A scissor car jack needs a foot that stands on the road and carries its two lower arms. Each arm swings on a 12 mm pin whose far end is reduced to 10 mm for riveting; the pins are 40 mm apart, and the arms are 55.6 mm wide there. The arms swing between 4 and 60 degrees above level; folded, their undersides start 23 mm below the pin centres and rise outward at 5.3 degrees. The load is 9.8 kN, up to 473 mm above ground that may slope by 3 degrees, and each arm presses on its pin with up to 14.3 kN. During assembly a 5 mm pin is pressed up into the jack from below, 7.6 mm from the foot's centre along the arms. The boot tray allows 160 mm of width, water must not stand in the foot, and 100,000 are needed a year.

At 3 degrees the load line moves 473 x tan 3° = 25 mm at the ground. A plan of 183 x 140 mm keeps it well inside, and a narrow waist brings the walls to the arms.

One drawn tray of 2.5 mm S355 does both jobs. The waist is 56.2 mm inside, 0.3 mm clear on each side. Pins 28.5 mm above the ground keep the folded arms just clear of floor and rims. The pin holes are pierced after drawing, so that they line up: 12.3 mm in one wall, 10.3 mm in the other. The smaller one is the harder worked, at 7.2 kN / (10 x 2.5 mm) = 288 MPa against a yield of 355.

Out-turned lips stiffen the tops of the high walls, and raised fields stiffen the floor. The end rims drop to 11.5 mm to pass under the folded arms. A 25 mm hole in the middle drains the tray and lets the assembly pin through. Inside radii at floor and wall are 5 mm, two thicknesses, for the draw.

CAD program (CadQuery, mm):

```python
"""Foot."""

import cadquery as cq
from math import asin, pi, radians, sin, tan

PIN_X = 20  # half the distance between the two pins
LOWER_PIN_Z = 28.5  # behind the lip of the foot
SIDE_PLAY, HOLE_PLAY = 0.3, 0.3
LOWER_PIN_D, LOWER_PIN_TAIL_D = 12, 10  # shank and tail
SHEET = 2
UPPER_WIDTH = 39
LOWER_WIDTH = UPPER_WIDTH + 2 * (SIDE_PLAY + SHEET)
LOWER_SECTOR_T = 6
FOOT_T, FOOT_L, FOOT_RIM = 2.5, 182, 11.5
FOOT_WAIST = LOWER_WIDTH / 2 + LOWER_SECTOR_T + SIDE_PLAY + FOOT_T
WAIST_X, FLARE_ANGLE, WAIST_R, CORNER_R = 38, 55, 20, 17
FOOT_CORNER = cq.Vector(FOOT_L / 2, FOOT_WAIST + (FOOT_L / 2 - WAIST_X) * tan(radians(FLARE_ANGLE)))
RIDGE_X, RIDGE_Z, RIDGE_ANGLE, RIDGE_R, SKIRT_Z = 35, 42, 38, 20, 15.5  # underside of the lip
FLOOR_R, DRAW_R = 5, 5
FOOT_LIP_Y, FOOT_LIP_R, CORNER_LIP = 48, 30, 0.5
FIELD_CORNERS, FIELD_H, FIELD_R = [(47, 24), (78, 60)], 4, 11  # raised fields in the floor
DRAIN_D = 25
FORM_HALF = FOOT_L / 2 + 30


def rounded(plan, points, radii):
    """A closed outline on a workplane, each corner rounded to its own radius."""
    for i, (point, r) in enumerate(zip(points, radii)):
        corner = cq.Vector(*point)
        back = (cq.Vector(*points[i - 1]) - corner).normalized()
        ahead = (cq.Vector(*points[(i + 1) % len(points)]) - corner).normalized()
        half = back.getAngle(ahead) / 2
        start, end = corner + back * (r / tan(half)), corner + ahead * (r / tan(half))
        plan = plan.lineTo(start.x, start.y) if i else plan.moveTo(start.x, start.y)
        if r:
            middle = corner + (back + ahead).normalized() * (r / sin(half) - r)
            plan = plan.threePointArc((middle.x, middle.y), (end.x, end.y))
    return plan.close()


def bow_tie(plan, points, radii):
    """A plan outline from the points of one quarter, mirrored both ways and rounded."""
    right = [(x, -y) for x, y in points] + points[::-1]
    return rounded(plan, right + [(-x, -y) for x, y in right], 2 * (radii + radii[::-1]))


def foot_tray(plan, inset):
    """The outside of the foot's wall, from above, taken in by the inset."""
    waist = (WAIST_X + inset * tan(radians(FLARE_ANGLE / 2)), FOOT_WAIST - inset)
    corner = (FOOT_CORNER.x - inset, FOOT_CORNER.y - inset / tan(radians(45 - FLARE_ANGLE / 2)))
    return bow_tie(plan, [waist, corner], [WAIST_R + inset, CORNER_R - inset])


def foot_trim(plan):
    """The foot's edge, from above: close to the wall at the corners, wide at the lips."""
    centre = FOOT_CORNER - cq.Vector(CORNER_R, CORNER_R / tan(radians(45 - FLARE_ANGLE / 2)))
    r, reach = CORNER_R + CORNER_LIP, centre - cq.Vector(RIDGE_X, FOOT_LIP_Y)
    slope, end = asin(reach.y / reach.Length) + asin(r / reach.Length), centre.x + r
    return bow_tie(plan, [(RIDGE_X, FOOT_LIP_Y), (end, FOOT_LIP_Y + (end - RIDGE_X) * tan(slope))], [FOOT_LIP_R, r])


def foot_form(depth):
    """All that lies under the untrimmed foot's skin, taken so far into the sheet from its underside."""
    shift = depth * tan(radians(RIDGE_ANGLE / 2))
    skirt_x = RIDGE_X + shift + (RIDGE_Z - SKIRT_Z) / tan(radians(RIDGE_ANGLE))
    half = [(FORM_HALF, -SKIRT_Z), (FORM_HALF, SKIRT_Z + depth), (skirt_x, SKIRT_Z + depth), (RIDGE_X + shift, RIDGE_Z + depth)]
    half_radii = [0, 0, RIDGE_R - depth, RIDGE_R + depth]
    pocket = (
        foot_tray(cq.Workplane("XY", origin=(0, 0, depth)), depth)
        .extrude(2 * RIDGE_Z)
        .faces("<Z")
        .edges()
        .fillet(FLOOR_R + FOOT_T - depth)
    )
    ridge = rounded(
        cq.Workplane("XZ", origin=(0, FORM_HALF, 0)),
        half + [(-x, z) for x, z in reversed(half)],
        half_radii + half_radii[::-1],
    )
    form = ridge.extrude(2 * FORM_HALF).cut(pocket)

    # the mouth of the pocket
    inner = FORM_HALF - 1
    mouth = cq.selectors.BoxSelector((-inner, -inner, SKIRT_Z - 1), (inner, inner, 2 * RIDGE_Z), boundingbox=True)
    form = form.edges(mouth).fillet(DRAW_R + depth)

    # the fields' 45 degree sides start below the floor, where the skin's thickness asks for it
    sunk = (FOOT_T - depth) * tan(pi / 8)
    corners = [(x, -y) for x, y in FIELD_CORNERS] + FIELD_CORNERS[::-1]
    field = rounded(cq.Workplane("XY", origin=(0, 0, depth - sunk)), corners, [FIELD_R] * 4).extrude(FIELD_H + sunk, taper=45)
    form = form.union(field).union(field.mirror("YZ"))

    form = form.faces("|Z").faces(">Z[2]").edges().fillet(FOOT_T + depth)
    floor = form.faces("|Z").faces(">Z[1]").val()
    roots = [e for wire in floor.innerWires() for e in wire.Edges()]
    return form.newObject(roots).fillet(2 * FOOT_T - depth)


def pin_holes(pin_d, tail_d, z, reach):
    """Two pin holes: full size in the near wall, the tail's size in the far one."""
    places = [(-PIN_X, z), (PIN_X, z)]
    near = cq.Workplane("XZ").pushPoints(places).circle((pin_d + HOLE_PLAY) / 2).extrude(reach)
    far = cq.Workplane("XZ").pushPoints(places).circle((tail_d + HOLE_PLAY) / 2).extrude(-reach)
    return near.union(far)


foot = foot_form(FOOT_T).cut(foot_form(0))
foot = foot.intersect(foot_trim(cq.Workplane("XY", origin=(0, 0, -RIDGE_Z))).extrude(3 * RIDGE_Z))

# the rim falls to its low ends
rim = (
    cq.Workplane("XZ", origin=(0, FOOT_L, 0))
    .polyline([(FOOT_L / 2 - CORNER_R / 3, FOOT_RIM), (FOOT_L, FOOT_RIM), (FOOT_L, RIDGE_Z), (RIDGE_X + CORNER_R, RIDGE_Z)])
    .close()
    .extrude(2 * FOOT_L)
)
foot = foot.cut(rim).cut(rim.mirror("YZ"))

foot = foot.cut(pin_holes(LOWER_PIN_D, LOWER_PIN_TAIL_D, LOWER_PIN_Z, FOOT_WAIST + 1))
foot = foot.cut(cq.Workplane("XY").circle(DRAIN_D / 2).extrude(RIDGE_Z))

result = foot
```
